Hold a small loudspeaker on its seat inside a toy's head so that it never buzzes.

Measured from the seat, along the speaker's axis, in mm:
- The speaker is 40 across and weighs 11 g. The back of its steel basket is flat, 32.6 across, and lies 3.5 from the seat. The magnet, 17 across, ends at 5.5.
- A solder board covers the basket on one side, from 8.8 off the axis outward.
- Six vents, 3.5 across, pierce the basket at 12.4 off the axis. Two of them lie on the line through the bosses, and should stay open.
- Two bosses stand at 26 either side of the axis, at right angles to the solder board's direction. Their faces are 6.5 from the seat, and they take 2.3 screws.

The clamp should press with at least 1 N, whatever the small errors in height, and touch neither magnet nor solder. It works indoors. 60,000 are needed a year.

A rigid bridge would either rattle or crush the basket when heights vary by a tenth, so the clamp is a spring: a flat ABS strap, 1.6 thick and 11 wide, injection moulded with its ribs.

The bosses end 3.0 beyond the back of the basket and the ribs are 3.3 high, so tightening the screws bends the strap by 0.3. Treated as a beam on free ends, 52 long, it then presses with about 1.1 N at each side, 2.2 N in all. That is twenty times the speaker's weight, and screwed-down ends make it stiffer, up to seven times.

The clamp needs those ends. ABS under a steady bend slackens to about half in some years; with a tenth lost in height as well, free ends would leave 2.2 x 2/3 x 1/2 = 0.7 N. Ends held flat by the screws leave about 5 N, and 1.4 times the free stiffness is enough for 1 N.

Four ribs stand over the flat of the basket, at 9.7 and 15 from the axis, on either side of a vent; as the strap bends, the outer two carry the force. The inner ones clear the magnet by 0.55, and the strap passes 1.0 behind it. At 5.5 from the centre line, the strap's edge stays 3.3 clear of the solder board.

CAD program (FreeCAD, mm):

```python
"""Speaker clamp. A sprung strap: its ribs press on the speaker's basket, beside the magnet.

z = 0 is the strap's face on the bosses, 6.5 from the speaker's seat, and +z points to the seat.
SPEAKER_Y (the seat) and CLAMP_Y (the bosses' faces) are measured from the middle of the head.
"""

import math

import FreeCAD as App
import Part
from FreeCAD import Vector

SKIN = 1.6  # the strap's thickness
RIB = 1.3
SMALL_CLEAR = 2.6
SPEAKER_Y = 50
SPEAKER_SCREW_X = 26
CLAMP_Y = 43.5
CLAMP_WIDE = 11
CLAMP_RIBS = (9.7, 15)
CLAMP_SPRUNG = 0.3  # how far its screws bend the clamp
SPEAKER_TRAY = 3  # basket depth, rim to floor
SIDES = (1, -1)  # left, right


def rectangle(x, wide, deep, z):
    """A rectangular wire at height z, centred on (x, 0)."""
    return Part.makePolygon([
        Vector(x - wide / 2, -deep / 2, z),
        Vector(x + wide / 2, -deep / 2, z),
        Vector(x + wide / 2, deep / 2, z),
        Vector(x - wide / 2, deep / 2, z),
        Vector(x - wide / 2, -deep / 2, z),
    ])


r = CLAMP_WIDE / 2
a = Vector(-SPEAKER_SCREW_X, -r, 0)
b = Vector(SPEAKER_SCREW_X, -r, 0)
c = Vector(SPEAKER_SCREW_X, r, 0)
d = Vector(-SPEAKER_SCREW_X, r, 0)
outline = Part.Wire([
    Part.LineSegment(a, b).toShape(),
    Part.Arc(b, Vector(SPEAKER_SCREW_X + r, 0, 0), c).toShape(),
    Part.LineSegment(c, d).toShape(),
    Part.Arc(d, Vector(-SPEAKER_SCREW_X - r, 0, 0), a).toShape(),
])
clamp = Part.Face(outline).extrude(Vector(0, 0, -SKIN))
for s in SIDES:
    clamp = clamp.cut(
        Part.makeCylinder(SMALL_CLEAR / 2, SKIN + 2, Vector(s * SPEAKER_SCREW_X, 0, -SKIN - 1))
    )

rib_high = SPEAKER_Y - SPEAKER_TRAY - 0.5 + CLAMP_SPRUNG - CLAMP_Y
draft = 2 * rib_high * math.tan(math.radians(1))
ribs = []
for x in [s * x for s in SIDES for x in CLAMP_RIBS]:
    foot = rectangle(x, RIB, CLAMP_WIDE - 2, 0)
    top = rectangle(x, RIB - draft, CLAMP_WIDE - 2 - draft, rib_high)
    ribs.append(Part.makeLoft([foot, top], True, True))
clamp = clamp.multiFuse(ribs).removeSplitter()

result = clamp
Part.show(result)
```
